A helicopter's rotor pulls its mast upward, and this small part stops the mast from leaving. Please design it for ten aircraft a year.

The datum is the lower end face of the mast, which is 15 across and has an M8 thread, 16 deep, in its centre. Around the mast sits a thrust ball bearing of 15 x 28 x 9. Its lower washer turns with the mast and lies flush with the end face; its balls run on a circle 21.5 across. The part must carry that washer, and should not stand out beyond it.

Lift reaches 800 N, always in the same direction, at 1,300 rpm. The space below is open to rain, and a hexagon key must reach the screw from there.

Lift reaches the part under the screw's head, at a radius of 6.5, and leaves it at the ball circle, 10.75 from the centre. The disc between them bends: 800 x 4.25 / (2π x 6.5) = 83 N mm per mm of edge. At 4 mm thick that makes 6 x 83 / 16 = 31 MPa, little for 7075 even with long running.

An outside of 27 covers nearly the whole washer and stays inside its 28. The flat upper face meets washer and mast end together, so tightening the screw clamps the disc on the mast and does not preload the balls.

A bore of 8.5 keeps the disc within a quarter of a millimetre of centre, which matters for balance. The outer edge below has a chamfer of 1. The bore's lower edge has one of 0.6, which opens it to 9.7. The fillet under an M8 head can reach 9.2 across, so on a sharp 8.5 bore the head would ride on the edge, and the screw could slacken as that edge gives. The other half millimetre is for a disc that sits a quarter off centre. It is turned from bar, with bore and bearing face cut in one clamping so that they are square.

CAD program (FreeCAD, mm):

```python
"""Mast cap, drawn upside down: the face that meets mast and washer lies on z = 0, and z points down, away from the mast."""

import math
import FreeCAD as App
import Part
from FreeCAD import Vector


def profile(*corners):
    """The half section of a turned piece, from corners (r, z), or (r, z, chamfer)."""
    points = []
    for k, (r, z, *size) in enumerate(corners):
        for other in (corners[k - 1], corners[(k + 1) % len(corners)]) if size else (None,):
            share = size[0] / math.dist((r, z), other[:2]) if other else 0
            points.append((r + (other[0] - r) * share, z + (other[1] - z) * share) if other else (r, z))
    return points


def turn(points):
    corners = [Vector(r, 0, z) for r, z in points]
    face = Part.Face(Part.makePolygon(corners + corners[:1]))
    return face.revolve(Vector(0, 0, 0), Vector(0, 0, 1), 360)


MAST_CAP_T = 4
MAST_CAP_PROFILE = profile((4.25, 0), (13.5, 0), (13.5, MAST_CAP_T, 1), (4.25, MAST_CAP_T, 0.6))  # the bore's chamfer clears the fillet under the screw's head

cap = turn(MAST_CAP_PROFILE)

result = cap
Part.show(result)
```
